Sauce vessels in a kitchen machine must be kept free of drips and dust while a pump draws from them.

Datum: the vessel's axis at its rim.
- The vessel is round, 140 mm outside, with a plain rim.
- A flexible suction line of 6 mm enters along the axis. Air must be able to replace the liquid drawn.
- Vessels stand at 160 mm centres, and each cover must come off without moving the next.
- Other lines cross 60 mm above the rim.
- A wet hand takes it off and puts it back daily; no tools, no catches.
- No load but its own weight. Contact with oil, vinegar and salt; machine washing.
- Four per machine, 1,200 a year.

Gravity is enough to hold this cover, so it is a plain cap that rests on the rim. It is spun from 0.8 mm stainless 304 and brushed, which leaves no seam to trap sauce.

The skirt is 146 mm outside and about 144.4 inside. That gives some 2 mm all round the vessel, so the lid drops on without being lined up. Neighbouring lids stay 14 mm apart. The skirt's full height is 14 mm, enough to stop the lid from sliding off sideways and to give fingers an edge. Cut square, that edge and the hole's could cut a wet hand and chafe the line, for the sheet is only 0.8 mm thick. Both are therefore deburred and rounded to 0.25 mm on either side, which leaves 0.3 mm flat between; anything from 0.2 to 0.3 mm will do.

The middle has a 10 mm hole for the 6 mm line. The 2 mm left round it lets air in as the pump draws, so no separate vent is needed. The bend between top and skirt has an inside radius of 1.6 mm.

The model, in build123d:

```python
"""Can lid, drawn upside down: z = 0 is its top face, which lies 0.8 mm above the vessel's rim when fitted, and the skirt runs toward +z."""

from build123d import *

Z = Vector(0, 0, 1)
THIN = 0.8
CAN_D = 140


def beside(points, t):
    """The line that runs t to the left of the given one."""
    line = [Vector(p) for p in points]
    lefts = [Z.cross(b - a).normalized() for a, b in zip(line, line[1:])]
    return [p + (a + b) * (t / (1 + a.dot(b))) for p, a, b in zip(line, [lefts[0], *lefts], [*lefts, lefts[-1]])]


def strip(points, t, radii=None):
    """The section of a folded or spun sheet: one face runs through the points and the metal lies to their left. Inside radii are t unless given."""
    line, back = [Vector(p) for p in points], beside(points, t)
    with BuildSketch() as section:
        Polygon(*line, *back[::-1], align=None)
        for i, r in enumerate(radii or [t] * (len(line) - 2), 1):
            leftward = (line[i] - line[i - 1]).cross(line[i + 1] - line[i]).Z > 0
            inner, outer = (back[i], line[i]) if leftward else (line[i], back[i])
            fillet(section.vertices().sort_by_distance(inner)[0], r)
            fillet(section.vertices().sort_by_distance(outer)[0], r + t)
    return section.sketch


def spin(points, t, radii):
    revolve((Plane.XZ * strip(points, t, radii)).faces(), Axis.Z)


LID_LINE, LID_RADII = [(5, 0), (CAN_D / 2 + 3, 0), (CAN_D / 2 + 3, 14)], [2 * THIN]
EDGE_R = 0.25  # cut edges are deburred and rounded, 0.2 to 0.3

with BuildPart() as lid:  # the suction line passes through its middle
    spin(LID_LINE, THIN, LID_RADII)
    cut_faces = lid.faces().sort_by(SortBy.AREA)[:2]  # the hole's wall and the skirt's end are the smallest
    fillet([edge for face in cut_faces for edge in face.edges().filter_by(GeomType.CIRCLE)], EDGE_R)

result = lid.part
```
